Every dosing pump on the instrument needs a lid that opens by hand through 90°, stays up while a hose is laid in, and keeps that hose under the rollers. Take the pump's axis at the body's front face as datum (x across, y up, z outward). The body is 27 mm wide, from y = -19 to 17, and pumps repeat every 27.5 mm. A 2 mm hinge pin crosses at y = 14.5, z = -2.5, with an 8.4 mm wide notch for a knuckle, open above y = 11.8 and 8 mm deep; the body's top front edge is rounded to 3 mm. The round track is 21 mm across, with a 1 mm lead-in at 45°; roller-pin heads in it reach a radius of 8.3 mm and z = -0.8. The rollers reach a radius of 9.3 mm up to z = -2.8, then taper at 45° to 8.3 mm at z = -1.8. The hose's two legs run down at x = ±9.2, with their tops at z = -4.7. Below y = -12 the body steps back to z = -4.7, where a 4 x 3 mm magnet at (4.7, -15.7) pulls a like one in the lid with 4 N. Users want to see the rollers turn. Reagents may splash it. Annual quantity: 720.

The lid must grip its pin and still swing, which suits acetal: slippery, slightly springy and proof against most splashes, strong acid apart. It is milled from both sides, and the hinge's eye is drilled from a third.

An 8 mm knuckle has a 1.95 mm eye on the 2 mm pin. That grip holds the lid up. A lip reaches 2 mm below the body for the finger. The magnet acts 30.2 mm from the hinge and the lip's edge is at 35.5, so opening takes 4 x 30.2 / 35.5 = 3.4 N, plus the hinge's friction. That friction is the larger share: 0.05 mm on 2 mm presses the acetal (2,800 MPa) on the pin with about 37 MPa, and at a friction of 0.2 the eye's 50 mm² resist with 0.2 x 37 x 50 = 370 N at 1 mm from the axis, or 370 / 35.5 = 10 N at the lip. A new lid thus takes about 14 N, stiff but within a finger's strength, and eases as the acetal relaxes.

Behind the 3 mm plate, a ledge 4.7 mm deep drops into the body's step and shuts the hose's legs in their slots. A rim, 19.8 mm outside, 17.8 inside and 2.3 deep, enters the track and keeps the hose from climbing off the rollers, while the pin heads pass inside it.

A 3 mm slot from the lower edge up to y = -3 shows the rollers. The plate is 5 mm thick above y = 5.

The part in FreeCAD (millimetres):

```python
"""Pump cover. Flips up by its lip. The hose is laid in between two rollers, and one slow turn draws it down their cones."""

import FreeCAD as App
import Part
from FreeCAD import Vector

PUMP_W, PUMP_TOP, PUMP_LOW, PUMP_L, PUMP_R = 27, 17, -19, 19, 1.5
COVER_T, COVER_LIP, BROW_T, BROW_Y, BROW_C, WINDOW_W, WINDOW_Y = 3, 2, 5, 5, 1, 3, -3
HINGE_INSET = 2.5
HINGE_EYE = 1.95
KNUCKLE_W = 8
KNUCKLE_R = 2
HINGE_Y = PUMP_TOP - HINGE_INSET
KNUCKLE_Y = PUMP_TOP - 2 * HINGE_INSET
CATCH_AT, CATCH_MAGNET, CATCH_TIGHT = (4.7, -15.7), (4, 3), 0.1  # a pair of magnets holds the cover shut with 4 N
HOSE_D = 2.6
HOSE_Z = 13
LEDGE_Y, LEDGE_H = -12.5, PUMP_L - HOSE_Z - HOSE_D / 2  # the cover's ledge shuts the hose in its slots
GUIDE_D, GUIDE_BORE, GUIDE_H = 19.8, 17.8, 2.3  # between this rim on the cover and the rotor's face, the hose's bore stays under the rollers


def block(x0, x1, y0, y1, z0, z1):
    return Part.makeBox(x1 - x0, y1 - y0, z1 - z0, Vector(x0, y0, z0))


cover = block(-PUMP_W / 2, PUMP_W / 2, PUMP_LOW - COVER_LIP, PUMP_TOP, 0, BROW_T)
cover = cover.makeFillet(PUMP_R, [e for e in cover.Edges if abs(e.CenterOfMass.z - BROW_T / 2) < 0.01])
cover = cover.makeChamfer(BROW_C, [e for e in cover.Edges if e.CenterOfMass.z > BROW_T - 0.01])

ledge = block(-PUMP_W / 2, PUMP_W / 2, PUMP_LOW, LEDGE_Y, -LEDGE_H, 0)

# the hose's guide
guide = Part.makeCylinder(GUIDE_D / 2, GUIDE_H, Vector(0, 0, -GUIDE_H))
guide = guide.cut(Part.makeCylinder(GUIDE_BORE / 2, GUIDE_H, Vector(0, 0, -GUIDE_H)))

# the knuckle
knuckle = block(-KNUCKLE_W / 2, KNUCKLE_W / 2, KNUCKLE_Y, PUMP_TOP, -LEDGE_H, 0)
knuckle = knuckle.makeFillet(KNUCKLE_R, [
    e for e in knuckle.Edges
    if e.CenterOfMass.y < KNUCKLE_Y + 0.01 and e.CenterOfMass.z < -LEDGE_H + 0.01
])

cover = cover.multiFuse([ledge, guide, knuckle]).removeSplitter()
cover = cover.cut(block(-PUMP_W, PUMP_W, 2 * PUMP_LOW, BROW_Y, COVER_T, COVER_T + BROW_T))

# the rollers are seen through it
r = WINDOW_W / 2
low_left = Vector(-r, 2 * PUMP_LOW, -LEDGE_H)
low_right = Vector(r, 2 * PUMP_LOW, -LEDGE_H)
top_right = Vector(r, WINDOW_Y - r, -LEDGE_H)
top_left = Vector(-r, WINDOW_Y - r, -LEDGE_H)
window = Part.Wire([
    Part.LineSegment(low_left, low_right).toShape(),
    Part.LineSegment(low_right, top_right).toShape(),
    Part.Arc(top_right, Vector(0, WINDOW_Y, -LEDGE_H), top_left).toShape(),
    Part.LineSegment(top_left, low_left).toShape(),
])
cover = cover.cut(Part.Face(window).extrude(Vector(0, 0, COVER_T + LEDGE_H)))

cover = cover.cut(Part.makeCylinder((CATCH_MAGNET[0] - CATCH_TIGHT) / 2, CATCH_MAGNET[1], Vector(*CATCH_AT, -LEDGE_H)))
cover = cover.cut(Part.makeCylinder(HINGE_EYE / 2, KNUCKLE_W, Vector(-KNUCKLE_W / 2, HINGE_Y, -HINGE_INSET), Vector(1, 0, 0)))

result = cover.removeSplitter()
Part.show(result)
```
